This piece joins a dispenser's outlet boss to its discharge tube, holds the valve and carries the spout arm. From the boss's end face: inward, an 11 mm chamber, where a valve with a 2.4 mm stem needs its shoulder held 9.45 mm deep, and an 11 x 1.5 O-ring in a groove 1.15 mm deep and 14.7 mm across; outward, a nut with an 11 mm hole that clamps a 2.5 mm flange, the arm's keyed wall at 5.3 to 7.1 mm (9.93 mm bore, 8 mm across flats), its second wall at 17.6 to 19.4 mm (6.93 mm bore), between the two walls the 10 mm eye of the cap's strap, which hangs on this piece, and a 4.5 x 3 mm tube from 20 mm. It sees 1 bar, 15 N up or down at the spout's tip 87.5 mm out, reagents and a 121 °C autoclave, at 15,000 a year.

PP stands the reagents and the autoclave, and moulding gives ribs, seal face and socket in one piece.

A 16 mm flange closes the O-ring's groove and squeezes the ring by 23%. Inside the chamber three ribs, 0.9 mm thick, grip the valve's stem and stop its shoulder at 9.45 mm.

Outside, a 10 mm spigot with two flats keys the arm. A 0.35 mm barb behind the first wall holds it, and at 10.7 mm it still passes the nut. A 7 mm nose fits the second wall. The cone from barb to nose runs through the strap's eye. At the first wall the tip load gives 15 N x 81 mm / 94 mm³ = 13 MPa, which PP carries.

The tube wedges in a 1:20 socket with 0.2 mm of press at its end; the taper runs on 1.5 mm, so the tube doesn't bottom. Split slides form the barbed outside.

The model, in build123d:

```python
"""Connector. z = 0 is the boss's end face, and z runs outward.

OUTLET_SEAT, OUTLET_END, NUT_TO, TUBE_FROM, WEB_AT and ARM_FROM count from the pump's axis, 39 mm further in.
"""

from build123d import *

DRAFT = 0.8
PLAY = 0.3
RING_BORE = 11
SOCKET_TAPER, TUBE_PRESS = 0.05, 0.2  # on the diameter: the tube wedges in a long taper socket
SOCKET_SPARE = 1.5  # the taper runs on past the tube's end
DISC_T = 0.85
HUB_H = 2
STEM_D = 2.4
DISC_PRELOAD = 0.3
OUTLET_SEAT = 27
OUTLET_END = 39
FLANGE_T = 2.5
NUT_TO = 44
SPIGOT_D, SPIGOT_FLATS, BARB, NOSE_D, TUBE_FROM, TUBE_SOCKET = 10, 8, 0.35, 7, 59, 7
WEB_AT = 57.5
WEB_T = 1.8
TUBE_D = 4.5
TUBE_WALL = 0.75
ARM_FROM = NUT_TO + 0.3


def turn(profile, mode=Mode.ADD, plane=Plane.XZ):
    """Revolves (radius, height) points about the plane's y axis; a third number rounds that corner."""
    with BuildSketch(plane) as section:
        Polygon(*[point[:2] for point in profile], align=None)
        for r, z, corner in (point for point in profile if len(point) == 3):
            fillet(section.vertices().sort_by_distance((r, z))[0], corner)
    return revolve(section.sketch, Axis(plane.origin, plane.y_dir), mode=mode)


start, nose = OUTLET_SEAT - DISC_PRELOAD + DISC_T + HUB_H - OUTLET_END, TUBE_FROM - OUTLET_END
barb, web, end = ARM_FROM + WEB_T + PLAY - OUTLET_END, WEB_AT - WEB_T - OUTLET_END, nose + TUBE_SOCKET
spigot, socket, bore = SPIGOT_D / 2, (TUBE_D - TUBE_PRESS) / 2, TUBE_D / 2 - TUBE_WALL
with BuildPart() as connector:
    turn([(4.1, start), (RING_BORE / 2 - 0.3, start), (RING_BORE / 2 - 0.15, 0), (8, 0), (7.95, FLANGE_T), (spigot, FLANGE_T), (spigot, barb), (spigot + BARB, barb), (spigot + BARB, barb + 0.3),
          (NOSE_D / 2, web), (NOSE_D / 2, nose), (NOSE_D / 2 - 0.1, end), (socket + 0.45, end), (socket + (TUBE_SOCKET - 1) * SOCKET_TAPER / 2, end - 1),
          (socket - SOCKET_SPARE * SOCKET_TAPER / 2, nose - SOCKET_SPARE), (bore + 0.3, nose - SOCKET_SPARE), (bore + 0.05, 1), (3.95, 0)])
    with BuildSketch(Plane.XY.offset(start)):  # three ribs hold the valve's stem
        with PolarLocations(STEM_D / 2 - 0.25, 3):
            Rectangle(3.5, 0.9, align=(Align.MIN, Align.CENTER))
    extrude(amount=1 - start, taper=-DRAFT)
    with BuildSketch(Plane.XY.offset(ARM_FROM - PLAY - OUTLET_END)):  # two flats key the arm
        with GridLocations(0, SPIGOT_FLATS + 2, 1, 2):
            Rectangle(2 * SPIGOT_D, 2)
    extrude(amount=web, mode=Mode.SUBTRACT)

result = connector.part
```
